Each corner of an under-ride vehicle stands on a swivel castor, and this shelf carries it. Positions (x, y) are from the vehicle's centre line and its wheel axis.

- Castor: top plate 120 × 100 mm, four M8 screws from below, 96 × 76 mm apart, about (250, 340). Up to 5 kN upward.
- Inboard, a web's face at x = 128 has a slot at y = 400, open at the top, 40.4 mm wide and 10 mm deep; the web is 8 mm thick.
- Outboard, a wall at x = 359 runs into a corner of 130 mm inner radius about (229, 321.5). Then come a 6 mm straight, a bow of 495 mm inner radius and, from x = 155 inward, a flat end wall at y = 459.
- A lever axle, 30 mm diameter, its end at x = 144, is lowered past the shelf: at y = 241 at two corners, at y = 334 at the others.
- At two corners a guide post with a 34 mm spigot stands at (165, 292).
- Trays above take M6 screws at y = 424 (x = 178, 205, 235, 262) and at (342, 262).
- 1,200 a year; left and right corners mirror each other.

One flat part can serve all four corners if it carries every corner's holes and can be turned over. So each shelf has both axle notches and the guide hole, and all threads go right through.

I laser-cut it from 10 mm S355. Taken as a beam between web and wall, it sees 5 kN × 231 mm / 4 = 289 N m. Across the 205 mm of plate at the castor's middle that is 85 MPa.

The inboard edge has a tab 40 mm wide that enters the web by 7 of its 8 mm, which locates the shelf and leaves room for a plug weld. The outer edge follows the wall with a 0.1 mm gap. The notches are 36 mm wide and reach x = 160, so the axle passes with 3 mm on each side and 16 mm at its end. The guide hole has 0.2 mm of play all round.

CAD program (CadQuery, mm):

```python
"""Castor shelf."""

import math
import cadquery as cq

SIDES = (1, -1)  # left, right
WELD_GAP = 0.1
EYE_FRONT = -267
EYE_REAR = 278
BEAMS_Y = (EYE_FRONT - 30, EYE_REAR)  # the middles of the lifting frame's two beams; each lever axle lies SHAFT_OFFSET from one, towards +y
BODY_HALF_W, BODY_END, BODY_FLAT = 364, (464, 500, 135), 155
BODY_LAND = 6  # straight between the two rolled radii
WALL = 5
PLATE = 8
TAB_PLAY, TAB_SHORT = 0.2, 1  # welded plates stand in slots, with that play all round and room for a plug weld
WEB_X = 120
SHELF_Y = 245
SHELF_T = 10
WEB_TAB = 40
WEB_TAB_Y = 400
CASTOR_X = 250
CASTOR_Y = 340
CASTOR_HOLES = (96, 76)
SHAFT_OFFSET = 56
SHAFTS_Y = [y + SHAFT_OFFSET for y in BEAMS_Y]
LEVER_AXLE_D = 30
LEVER_AXLE_L = 288
GUIDE_X = 165
GUIDE_Y = 292
GUIDE_SPIGOT = (34, 8)
BATTERY_X = 220
FIXING_Y = 424
STRAP_HOLES = [(BATTERY_X + s * 15, FIXING_Y) for s in SIDES]
TRAY_HOLES = [(BATTERY_X + s * 42, FIXING_Y) for s in SIDES] + [(342, 262)]


def polar(r, degrees):
    return r * math.cos(math.radians(degrees)), r * math.sin(math.radians(degrees))


def end_turn(half_w, end, flat=0, land=0):
    """For a bowed end: the y at which the side ends, and the angle through which the bow turns."""
    half_l, bow, corner = end
    turn = math.asin((half_w - corner - flat) / math.hypot(bow - corner, land)) - math.atan2(land, bow - corner)
    return half_l - bow + (bow - corner) * math.cos(turn) - land * math.sin(turn), math.degrees(turn)


half_l, bow, corner = BODY_END
side_y, turn = end_turn(BODY_HALF_W, BODY_END, BODY_FLAT, BODY_LAND)
inset = WALL + WELD_GAP
edge_x = WEB_X + PLATE


def on_corner(a):
    x, y = polar(corner - inset, a)
    return BODY_HALF_W - corner + x, side_y + y


def on_bow(a):
    x, y = polar(bow - inset, a)
    return BODY_FLAT + x, half_l - bow + y


shelf = (
    cq.Workplane("XY")
    .moveTo(edge_x, SHELF_Y)
    .lineTo(BODY_HALF_W - inset, SHELF_Y)
    .lineTo(*on_corner(0))
    .threePointArc(on_corner(40), on_corner(90 - turn))
    .lineTo(*on_bow(90 - turn))
    .threePointArc(on_bow(90 - turn / 2), on_bow(90))
    .lineTo(edge_x, half_l - inset)
    .close()
    .extrude(SHELF_T)
)

tab = (
    cq.Workplane("XY")
    .center(edge_x, WEB_TAB_Y)
    .rect(2 * (PLATE - TAB_SHORT), WEB_TAB)
    .extrude(SHELF_T)
)

# way in for the levers' axles
axle_slots = (
    cq.Workplane("XY")
    .pushPoints([(WEB_X, abs(y)) for y in SHAFTS_Y])
    .rect(LEVER_AXLE_L - 2 * WEB_X + 32, LEVER_AXLE_D + 6)
    .extrude(SHELF_T)
    .edges("|Z")
    .fillet(3)
)

shelf = shelf.union(tab).cut(axle_slots)

shelf = (
    shelf.faces(">Z").workplane(origin=(0, 0, 0))
    .pushPoints([(GUIDE_X, GUIDE_Y)])
    .hole(GUIDE_SPIGOT[0] + 2 * TAB_PLAY)
    .faces(">Z").workplane(origin=(CASTOR_X, CASTOR_Y, 0))
    .rarray(*CASTOR_HOLES, 2, 2)
    .hole(8)
    .faces(">Z").workplane(origin=(0, 0, 0))
    .pushPoints(TRAY_HOLES + STRAP_HOLES)
    .hole(6)
)

result = shelf
```
